- Leads the air of a 130 W heat sink to a fan, so that none bypasses the fins.
- Datum: x from the duct's own centreline, y from the case's front, z from the bench.
- Heat sink: 130 wide, rear face at y 220, top at z 104, base plate 12 thick with fins 48 high below.
- Baffle, a part of its own: closes the room under the fins, from z 43.5 down to the floor. Its rear face is at y 220; its foot, 129.2 wide, runs back to y 234 between the duct's walls.
- Fan: 92 square, centred at x 0, z 63, from y 474.5 back. Its three-wire lead leaves to the right at y 480, z 90, through a bush in an 11 high by 7 wide cut.
- Floor at z 11.2, M3 from below at x ±74, y 250 and 455.
- Rear wall's inner face at y 498.5, with a floor flange from y 484.5.
- Cover at z 122.8; sleeved leads 5.5 thick run between, tied at (-58.5, 470), (26.5, 470), (-58.5, 460), (32.5, 385), (57.5, 305). One more tie: right side, y 380, z 90.
- A switch bracket mounts on the left with M3 at y 393, z 81.5 and 101.5.
- A screwdriver must pass across at z 66.5, y 360 and 438.
- 600 needed yearly.

The floor already closes the underside, so the duct is a hat section: two walls, a roof and two feet, punched and bent from 1 mm galvanised sheet. It is 130 mm wide inside, the same as the sink, so its walls don't block the outer channels between the fins.

The roof's underside is at z 110, 1 mm over the fan. That leaves a gap above the sink, which a 12 mm lip at the front closes. It comes down to z 99, so it overlaps the sink's base plate by 5 mm in height and stays clear of the fins' air.

The roof also carries the leads, on ties in 4.8 mm holes. Feet and switch bracket get clinch nuts. The rear corners are cut away at the floor to pass the wall's flange.

Two 7 mm holes in each wall let the screwdriver through. They leak a little air, which I accept for service.

CAD program (CadQuery, mm):

```python
"""Duct."""

import cadquery as cq

DEPTH = 500
BOTTOM = 10
RACK_X, RACK_Y = -38.5, 128
SINK_W = 130
SINK_Y = (-58, 92)
T = 1                                       # of sheet metal, where nothing else is said
BASE_T, FLANGE, FLANGE_HOLE = 1.2, 15, 9
DECK, BACK = BOTTOM + BASE_T, DEPTH - 0.5
PARTITION_END = BACK - FLANGE - 1
DUCT_Y, DUCT_HALF = (RACK_Y + SINK_Y[1] + 0.3, BACK - T - 0.5), SINK_W / 2 + T
DUCT_TOP, DUCT_LIP = 110, 12                # the roof clears the fan; its lip comes down behind the sink's base
DUCT_FOOT = DUCT_HALF - T + FLANGE_HOLE
DUCT_FEET = [(i * DUCT_FOOT, y) for i in (-1, 1) for y in (250, 455)]
FAN_BUSH_AT = (480, 90)                     # y, z in the duct's right wall, beside the fan's frame
FAN_RIBBON_CUT = (7, 11)
ROD_Z = 91.5
SWITCH_Y = 387 + 18
SWITCH_PITCH = 20
SWITCH_BRACKET_SCREWS = [(SWITCH_Y - 12, ROD_Z + k * SWITCH_PITCH / 2) for k in (-1, 1)]
SUPPLY = (159, 97, 30)
SUPPLY_AT = (320, 18)
SUPPLY_HOLES = (40, 118)
SUPPLY_SCREWS = [(SUPPLY_AT[0] + u, SUPPLY_AT[1] + SUPPLY[1] / 2) for u in SUPPLY_HOLES]
TIE_HOLE = 4.8
ROOF = DUCT_TOP + T
MAINS_LANES = (470, 460)
MAINS_Y = 305
SUPPLY_LANE_X = -6                          # along the roof
FAN_TIE_Y = 380
ROOF_TIES = [
    (-97, MAINS_LANES[0]),
    (-12, MAINS_LANES[0]),
    (-97, MAINS_LANES[1]),
    (SUPPLY_LANE_X, 385),
    (19, MAINS_Y),
]
CLINCH = 4.2                                # shank of an M3 clinch nut

foot = DUCT_HALF - T + FLANGE
front, back = DUCT_Y

# Roof, walls and feet: half of the folded section, mirrored
duct = (
    cq.Workplane("XZ", origin=(0, front, 0))
    .moveTo(0, ROOF)
    .lineTo(DUCT_HALF - 2 * T, ROOF)
    .tangentArcPoint((2 * T, -2 * T))
    .lineTo(DUCT_HALF, DECK + 2 * T)
    .tangentArcPoint((T, -T))
    .lineTo(foot, DECK + T)
    .lineTo(foot, DECK)
    .lineTo(DUCT_HALF + T, DECK)
    .tangentArcPoint((-2 * T, 2 * T))
    .lineTo(DUCT_HALF - T, DUCT_TOP - T)
    .tangentArcPoint((-T, T))
    .lineTo(0, DUCT_TOP)
    .close()
    .extrude(front - back)
    .mirror("YZ", union=True)
)

# relief for the lip's bend
duct = duct.cut(
    cq.Workplane("XY")
    .box(2 * DUCT_HALF, 2 * T, 5, centered=(True, False, False))
    .translate((0, front, ROOF - 5))
)

# Lip
lip = (
    cq.Workplane("YZ")
    .moveTo(front + 3 * T, ROOF)
    .lineTo(front + 2 * T, ROOF)
    .tangentArcPoint((-2 * T, -2 * T))
    .lineTo(front, ROOF - DUCT_LIP)
    .lineTo(front + T, ROOF - DUCT_LIP)
    .lineTo(front + T, DUCT_TOP - T)
    .tangentArcPoint((T, T))
    .lineTo(front + 3 * T, DUCT_TOP)
    .close()
    .extrude(DUCT_HALF - 3, both=True)
)
duct = duct.union(lip)

# clears the rear panel's flange
duct = duct.cut(
    cq.Workplane("XY")
    .box(2 * foot, BACK - PARTITION_END, 6, centered=(True, False, False))
    .translate((0, PARTITION_END, DECK))
)

# Fan's ribbon and tie, in the right wall
right_wall = cq.Workplane("YZ", origin=(DUCT_HALF, 0, 0))
duct = duct.cut(right_wall.center(*FAN_BUSH_AT).rect(*FAN_RIBBON_CUT).extrude(-2 * T))
duct = duct.cut(
    cq.Workplane("YZ", origin=(DUCT_HALF, 0, 0))
    .pushPoints([(FAN_TIE_Y, FAN_BUSH_AT[1])])
    .circle(TIE_HOLE / 2)
    .extrude(-2 * T)
)

# a driver reaches the supply's screws
duct = duct.cut(
    cq.Workplane("YZ").pushPoints(SUPPLY_SCREWS).circle(7 / 2).extrude(DUCT_HALF, both=True)
)

# The holes for the clinch nuts, in the feet and in the left wall
duct = duct.cut(
    cq.Workplane("XY", origin=(0, 0, DECK + T))
    .pushPoints(DUCT_FEET)
    .circle(CLINCH / 2)
    .extrude(-2 * T)
)
duct = duct.cut(
    cq.Workplane("YZ", origin=(-DUCT_HALF, 0, 0))
    .pushPoints(SWITCH_BRACKET_SCREWS)
    .circle(CLINCH / 2)
    .extrude(2 * T)
)

# The holes for the roof's push-mount ties
duct = duct.cut(
    cq.Workplane("XY", origin=(-RACK_X, 0, ROOF))
    .pushPoints(ROOF_TIES)
    .circle(TIE_HOLE / 2)
    .extrude(-2 * T)
)

result = duct
```
